Air from the pressurised machine room must not blow into the electrical cubicle. It can get in where the cabinet's front top rail passes the cubicle's side wall. Design a stop for that place, to sit on the wall's flat outer face; 800 a year.

Positions are y toward the front and z up from the floor:
- The rail is a channel of 1.5 mm sheet, open to the rear. Inside, it reaches from y 368 to 391.5 and from z 1489.5 to 1557. Its lower flange's underside is at z 1488.
- The wall is notched for the rail from y 367 and z 1487, which leaves a slit.
- The wall's top edge is at z 1557.5, the roof's underside at 1558.5: a second slit.
- At the rear, the wall is folded outward at y 218.
- A cable gland on the same face reaches up to z 1449.

The rail is pushed on from the front after the stop is fitted, and the roof is lowered last.

Three leaks meet here: the channel itself, the slit under it and the slit under the roof. One piece of closed-cell foam, 20 mm thick, stops them all. Air cannot pass through closed cells, and a flat outline can be cut from sheet and glued to the wall.

A tongue fills the channel. It is 68.5 mm high for a space of 67.5 and reaches 1 mm past the inner face of the web, so the rail squeezes it as it is pushed on. A slot of 1 mm takes the 1.5 mm lower flange and grips it.

Below the rail, 15 mm of foam covers the slit at the notch. It ends at z 1473, clear of the gland.

A strip runs back under the roof to y 220, 2 mm short of the wall's fold. It stands 1 mm higher than the roof's underside, so the roof presses it shut.

The model, in CadQuery:

```python
"""Rail plug. Closed-cell foam on the cubicle's side: it stops the front rail's channel, and the slits under rail and roof. Drawn free."""

import cadquery as cq

HEIGHT = 1560
SHEET = 1.5
FOAM = 20
RELIEF = 2 * SHEET + 0.5  # a flange ends so far from a folded corner
FRONT_Y = 393
TOP_Z = HEIGHT - SHEET
LIP = 25
RAIL_Z = 1488
PARTITION_Y = 215
CUBICLE_X = 183
CUBICLE_Y = PARTITION_Y + SHEET

lip, web, under, start = FRONT_Y - LIP, FRONT_Y - SHEET + 1, TOP_Z - FOAM, CUBICLE_Y + RELIEF
outline = [(start, under), (lip - FOAM, under), (lip - FOAM, RAIL_Z - 15), (web - 1, RAIL_Z - 15), (web - 1, RAIL_Z), (lip, RAIL_Z), (lip, RAIL_Z + 1), (web, RAIL_Z + 1),
           (web, TOP_Z - 1), (lip, TOP_Z - 1), (lip, TOP_Z + 1), (start, TOP_Z + 1)]

result = cq.Workplane("YZ", origin=(CUBICLE_X - FOAM, 0, 0)).polyline(outline).close().extrude(FOAM)
```
